- A floor robot looks for stairs with an infrared emitter and a receiver behind a window of dark polycarbonate, which lets infrared through. This part keeps the emitter's light from reaching the receiver inside the robot.
- Datum: centre of the window's outer (lower) face, z up.
- Window: pane 1.4 mm thick. Above it is a pocket 25.5 by 6.1 mm at its floor, slightly wider upward. A slot 1.7 by 5.9 mm goes through the pane at the centre, across its length.
- Circuit board: 24 by 6 by 1 mm, lower face at z 5.0, carried by this part. Board and window are both glued to it. Emitter and receiver hang from it at x = +5 and -5; all its components need 1.8 mm of height.
- Both must see the floor straight below.
- No load but the board's weight. Indoors, dusty.
- 600,000 a year.

Stray light has two ways across: through the air under the board, and sideways through the pane. One opaque wall must block both.

I mould the hood in ABS coloured with carbon black, which stops infrared too; some black dyes let it through. Its body is 24.2 by 6 mm and 3.6 mm high, so it rests on the pane and holds the board at z 5.0. Two chambers, 1.8 mm deep and 3.5 mm wide, take the components. A 1.6 mm wall stands between them.

Below the body that wall continues as a blade, 1.6 by 5.8 mm and 1.4 mm long. It fills the slot in the pane down to the outer face, so the barrier is unbroken from board to floor side. Only round the slot's ends can a little light still creep through the pane.

Each chamber looks down through a 3.4 mm hole at x ±5. The material round the holes is 1.8 mm thick and cuts off slanting light. Everything is open upward or downward, so a plain two-part mould makes it.

The part in CadQuery (millimetres):

```python
"""Sensor hood. Opaque. Emitter and receiver each have a chamber and an aperture, and its blade parts the window's pane between them. The window's outer face lies at z = 17.5 here."""

import cadquery as cq

FINE_DRAFT = 0.6
LEDGE = 17.5
SENSOR_BOARD = (24, 6, 1)
LENS_X = 5
BLADE = 1.6

CLIFF_PANE, CLIFF_BOARD_Z = LEDGE + 1.4, 22.5

length, width, _ = SENSOR_BOARD

body = (
    cq.Workplane(cq.Plane(origin=(0, 0, CLIFF_BOARD_Z), xDir=(1, 0, 0), normal=(0, 0, -1)))
    .placeSketch(cq.Sketch().rect(length + 0.2, width).vertices().fillet(1))
    .extrude(CLIFF_BOARD_Z - CLIFF_PANE, taper=FINE_DRAFT)
)

blade = (
    cq.Workplane("XY")
    .workplane(offset=LEDGE)
    .rect(BLADE, width - 0.2)
    .extrude(CLIFF_PANE - LEDGE)
)

chamber_length = length / 2 - 0.8 - BLADE / 2
chamber_x = (length / 2 - 0.8 + BLADE / 2) / 2
chambers = (
    cq.Workplane("XY")
    .workplane(offset=CLIFF_BOARD_Z - 1.8)
    .pushPoints([(chamber_x, 0), (-chamber_x, 0)])
    .rect(chamber_length, width - 2.5)
    .extrude(1.8)
    .edges("|Z")
    .fillet(0.4)
)

apertures = (
    cq.Workplane("XY")
    .workplane(offset=CLIFF_PANE)
    .pushPoints([(LENS_X, 0), (-LENS_X, 0)])
    .circle(3.4 / 2)
    .extrude(CLIFF_BOARD_Z - CLIFF_PANE)
)

hood = body.union(blade).cut(chambers).cut(apertures)

result = hood
```
